The wrist of a haptic device turns on a round aluminium disc, 5 mm thick. Three 1.5 mm leads come out of the hollow shaft at its centre and run outward in a groove in its front face. They must be covered and kept in place. Coordinates are (y, z) from the shaft's axis, on that face.

- The groove is 8 mm wide and 2.5 mm deep, and runs from the centre to (-56, 6).
- The disc has a 52 mm radius. A tail leads from it toward -y, between z = 18 and z = -6 at its end, where a raised foot begins at y = -67.
- A foam pad will be stuck to the cover's inner face, to hold the leads down.
- The rear of the disc faces a fixed bracket 3 mm away, so nothing may stick out there.
- Left and right wrists are mirror images.
- 40 a year in all. The cover turns with the hand, so keep it light.

Both hands can share one lid if it has no front or back. It is therefore a flat plate with plain holes and no countersinks, and it is turned over for the other wrist. That makes one drawing and one batch of 40.

It is laser cut from 1.21 mm 5052-H32 sheet, then tumbled and anodised. The outline follows the disc and its tail, and stops at y = -66.5, half a millimetre before the raised foot.

Five M2.5 button screws sit on a 48 mm radius, at 0, 60, 120, 240 and 300°. The sixth place, at 180°, is left out because the groove and tail run there. A standard 6 mm screw reaches 4.8 mm into the 5 mm disc and so doesn't come out behind it. The flat inner face gives the foam pad a clean surface to stick to.

The model, in CadQuery:

```python
"""Disc lid. Its x and y are the disc's y and z; z = 0 lies in the middle of the sheet, not on the disc's face."""

import math
import cadquery as cq

DISC_R = 52
DISC_LID = 1.21
DISC_SCREWS = [(48 * math.cos(math.radians(a)), 48 * math.sin(math.radians(a))) for a in (0, 60, 120, 240, 300)]
SIDE_ARM_W = 36
CLEARANCE = {2: 2.4, 2.5: 2.9, 3: 3.4, 4: 4.5, 5: 5.5, 6: 6.6, 8: 9, 10: 11}


def disc_outline(tail):
    arm = (
        cq.Workplane("XY")
        .polyline([(0, SIDE_ARM_W / 2), (tail, SIDE_ARM_W / 2), (tail, -6), (-67, -6), (-42.6, -29.8)])
        .close()
        .extrude(DISC_LID / 2, both=True)
    )
    return (
        cq.Workplane("XY")
        .circle(DISC_R)
        .extrude(DISC_LID / 2, both=True)
        .union(arm)
        .edges(cq.selectors.NearestToPointSelector((-49, SIDE_ARM_W / 2, 0)))
        .fillet(6)
    )


lid = (
    disc_outline(-70)
    .cut(cq.Workplane("XY").box(13.5, 60, 2 * DISC_LID).translate((-73.25, 0, 0)))
    .faces(">Z")
    .workplane(origin=(0, 0, 0))
    .pushPoints(DISC_SCREWS)
    .hole(CLEARANCE[2.5])
)

result = lid
```
